When a 48 V robot docks, a sprung contact presses on this pad and charges the battery with 40 A.

- The pad lies in an insulating block, in a pocket 66 × 40 mm with 8 mm corners, 10 mm deep.
- Two M5 threads in the pocket's floor, 19 mm either side of its middle, on the long axis.
- The charging lead, 10 mm², comes through a 12 mm hole behind the pocket's middle and joins the pad there.
- The pad's face must stay well below the block's front, so that a flat metal object leaning on the robot cannot bridge two pads.
- The dock needs a flat, bare landing at least 25 × 25 mm, with nothing standing proud.
- Indoors, dry; 120 a year.

Copper carries the current, and the lead can be brazed straight to the plain back. At this volume the pad is laser cut from 5 mm plate and countersunk.

It measures 56 × 30 mm, so 5 mm of the pocket's floor stays free all round and the pad drops in easily. In a 10 mm pocket a 5 mm pad leaves its face 5 mm below the block's front, out of reach of a flat object.

The screws are flat-head M5, sunk flush so that the dock's contact cannot catch on them. Their cones are 2.9 mm deep, which leaves 2.1 mm of copper under each. Between the two heads 38 − 11.2 = 26.8 mm of flat landing remains, over the full 30 mm of height.

The model, in CadQuery:

```python
"""Charge contact."""

import cadquery as cq

CONTACT = (56, 30, 5)
CLEAR = {3: 3.4, 4: 4.5, 5: 5.5, 6: 6.6, 8: 9, 10: 11, 12: 13.5, 16: 17.5}
SUNK = 2.24  # ISO 10642 head, in diameters

CONTACT_SCREWS = [(-19, 0), (19, 0)]

result = (
    cq.Workplane("XY")
    .box(*CONTACT, centered=(True, True, False))
    .edges("|Z")
    .fillet(5)
    .faces(">Z")
    .workplane(origin=(0, 0, CONTACT[2]))
    .pushPoints(CONTACT_SCREWS)
    .cskHole(CLEAR[5], SUNK * 5, 90)
)
```
